- A base for the oxy-fuel lance on a demolition machine's front boom.
- Datum: midway between the boom's two side plates, on their flat tops; x along the lance. The plates are 8 mm thick with inner faces 84 mm apart, and their flats are 84 mm long.
- Two clamp blocks stand on the base at x ±40, each 20 mm long and 70 mm wide.
- A switch, 75 mm long, looks at the 28 mm lance handle from 4 mm away on the far side. Its 6 mm bracket stands against the base's far edge, with a 4 mm nut behind.
- A second bracket, 32 mm wide, stands against the front edge, centred 54 mm to the far side.
- Lance: 5 kg, centred 0.7 m ahead, shaken by hammering.
- 150 a year.

Everything here is welded to one flat plate, so I keep it plain: 10 mm S355, laser-cut, 120 × 135 mm.

The clamps end at x ±50. A length of 120 mm leaves 10 mm beyond them for weld. They load the plate only 7 mm inside the boom's side plates, so it hardly bends under the lance's 5 × 9.81 × 0.7 = 34 Nm, even when that is multiplied by shaking.

The width is uneven on purpose. The near edge is at 55 mm, 5 mm outside the boom's side, enough for a fillet beneath. The far edge is at 80 mm. The switch ends 14 + 4 + 75 = 93 mm from the middle, so bracket and nut still find thread there. That width also supports the front bracket, which reaches out to 70 mm, just short of the 8 mm corner radius.

The part in build123d (millimetres):

```python
"""Lance seat."""

import cmath
import math
from build123d import *

def xy(p):
    return p.real, p.imag


def both(v):
    return -v, v


SEAT = (120, 110, 10)
SEAT_FAR = 80


def rounded(corners, closed=True):
    """Lines through corners (x, y), with an arc at each corner (x, y, radius)."""
    points, runs, edges = [complex(*c[:2]) for c in corners], [], []
    for k, (p, corner) in enumerate(zip(points, corners)):
        if len(corner) == 2:
            runs.append([p])
            continue
        a, b = ((q - p) / abs(q - p) for q in (points[k - 1], points[(k + 1) % len(points)]))
        r, half = corner[2], abs(cmath.phase(b / a)) / 2
        runs.append([p + a * r / math.tan(half), p + (a + b) / abs(a + b) * r * (1 / math.sin(half) - 1), p + b * r / math.tan(half)])
    for k, run in enumerate(runs):
        if closed or k:
            edges.append(Edge.make_line(xy(runs[k - 1][-1]), xy(run[0])))
        if len(run) > 1:
            edges.append(Edge.make_three_point_arc(*map(xy, run)))
    return Wire(edges)


def outline(corners):
    return Face(rounded(corners))


def oblong(x0, x1, y0, y1, r=0):
    return outline([(*p, r) if r else p for p in ((x0, y0), (x1, y0), (x1, y1), (x0, y1))])


def slab(sketches, start, end, plane=Plane.XY, mode=Mode.ADD):
    """Extrudes sketches between two heights over a plane."""
    faces = sketches if isinstance(sketches, list) else [sketches]
    extrude([plane.offset(start) * f for f in faces], amount=end - start, dir=plane.z_dir, mode=mode)


with BuildPart() as seat:
    slab(oblong(*both(SEAT[0] / 2), -SEAT[1] / 2, SEAT_FAR, 8), 0, SEAT[2])

result = seat.part
```
